Current of 0.5 A has to get from the back of a stainless 316 cathode to the hinge of the lid that carries it. There a fixed spring contact, 8 mm wide, rubs with 1 to 3 N.

Datum: the middle of the cathode's back, x rearward, y left, z up.
- The plate ends at x = 140. Its frame has a notch there from y = 77 to 91, 2 mm high.
- The lid leaves a channel from y = 66 to 92.5, in which the conductor lies at z = 15.7.
- The hinge lug's cheek is upright at y = 92.5 and faces the middle. The pivot axis crosses it at x = 182, z = -9.3.
- With the lid shut, the contact touches 6 mm above the axis and 2 mm in front of it. The lid turns 107 degrees, or rises 10 mm and moves up to 2.4 mm rearward as it does.

The conductor comes out with the cathode when that is replaced. Salt buffer wets it. We build 1,500 units a year.

The strap is 316 like the cathode, so it can be spot-welded and the wet joint has no second metal to corrode. Sheet of 0.46 mm bends easily and passes through the 2 mm notch. It is cut by laser and bent three times, with a 0.6 mm inner radius.

A foot 12 mm wide lies on the plate's back and leaves through the 14 mm notch. Just beyond the plate's edge the strap turns up, then runs rearward in the lid's channel, 22.5 mm wide there and pierced by fourteen 3 mm holes. The last bend lays a tab down the lug's cheek.

The tab must stay under the contact. With the lid turning, the contact circles the axis at 6.3 mm; with the lid raised 10 mm, it touches 4 mm below the axis and up to 4.4 mm in front of it. There up to 0.7 mm of its 8 mm width overhangs the tab's front edge, and with the lid fully open about 1 mm overhangs the lower edge; the rest still bears. The tab reaches 8 mm to each side and 6.5 mm below, with corners rounded to 4 mm.

The model, in CadQuery:

```python
"""Cathode strap. From the cathode's back, up the frame, along the lid and down the left lug's cheek, where the contact wipes on it.
The origin lies on the bench, 56.31 mm below the brief's datum; the axes run the same way."""

from math import radians, tan
import cadquery as cq

HINGE_X = 182
HINGE_Z = 47
LUG_Y = (92, 114)
LUG_DRAFT = 0.5
CATHODE_T = 0.91
ANODE_Z = 53
HEAD_H = 2.4
FRAME_Z = ANODE_Z + HEAD_H + CATHODE_T
STRAP_T, STRAP_R, STRAP_Y, STRAP_Z = 0.46, 0.6, (67.5, 90), 72
STRAP_FOOT_X, STRAP_RISER_X, STRAP_FOOT_Y = 131, 142, 78
STRAP_HOLE, STRAP_HOLES = 3, [(156 + 4 * i, 71.5 + 4.8 * j + 2.4 * (i % 2)) for i in range(4) for j in range(4 - i % 2)]
TAB_W, TAB_BELOW, TAB_CORNER = 16, 6.5, 4  # the contact stays on the strap's tab at every lift and angle
SKY = 90


def slope(angle):
    return tan(radians(angle))


def cheek(z):
    """The left lug's inner face, set back by the strap's tab that lies on it."""
    return LUG_Y[0] + STRAP_T - (z - HINGE_Z) * slope(LUG_DRAFT)


def bent(points):
    """The strap's middle line through the points, with its bends rounded."""
    wire = cq.Wire.makePolygon([cq.Vector(*p) for p in points])
    return cq.Workplane(obj=wire.fillet(STRAP_R + h))


h, x1 = STRAP_T / 2, HINGE_X + TAB_W / 2

path = bent(
    [(HINGE_X, STRAP_Y[1], STRAP_Z + h)]
    + [(HINGE_X, cheek(z) - h, z) for z in (STRAP_Z + h, HINGE_Z - TAB_BELOW)]
)
tab = (
    cq.Workplane("XZ", origin=(HINGE_X, STRAP_Y[1], STRAP_Z + h))
    .rect(TAB_W, STRAP_T)
    .sweep(path)
    .faces("<Z")
    .edges("not |X")
    .fillet(TAB_CORNER)
)

path = bent(
    [
        (STRAP_FOOT_X, 0, FRAME_Z + h),
        (STRAP_RISER_X, 0, FRAME_Z + h),
        (STRAP_RISER_X, 0, STRAP_Z + h),
        (x1, 0, STRAP_Z + h),
    ]
)
outline = (
    cq.Workplane("XY")
    .polyline(
        [
            (STRAP_FOOT_X, STRAP_FOOT_Y),
            (STRAP_RISER_X + 3, STRAP_FOOT_Y),
            (STRAP_RISER_X + 3, STRAP_Y[0]),
            (x1, STRAP_Y[0]),
            (x1, STRAP_Y[1]),
            (STRAP_FOOT_X, STRAP_Y[1]),
        ]
    )
    .close()
    .pushPoints(STRAP_HOLES)
    .circle(STRAP_HOLE / 2)
    .extrude(SKY)
)
result = (
    cq.Workplane("YZ", origin=(STRAP_FOOT_X, 0, FRAME_Z + h))
    .rect(2 * STRAP_Y[1], STRAP_T)
    .sweep(path)
    .intersect(outline)
    .union(tab)
)
```
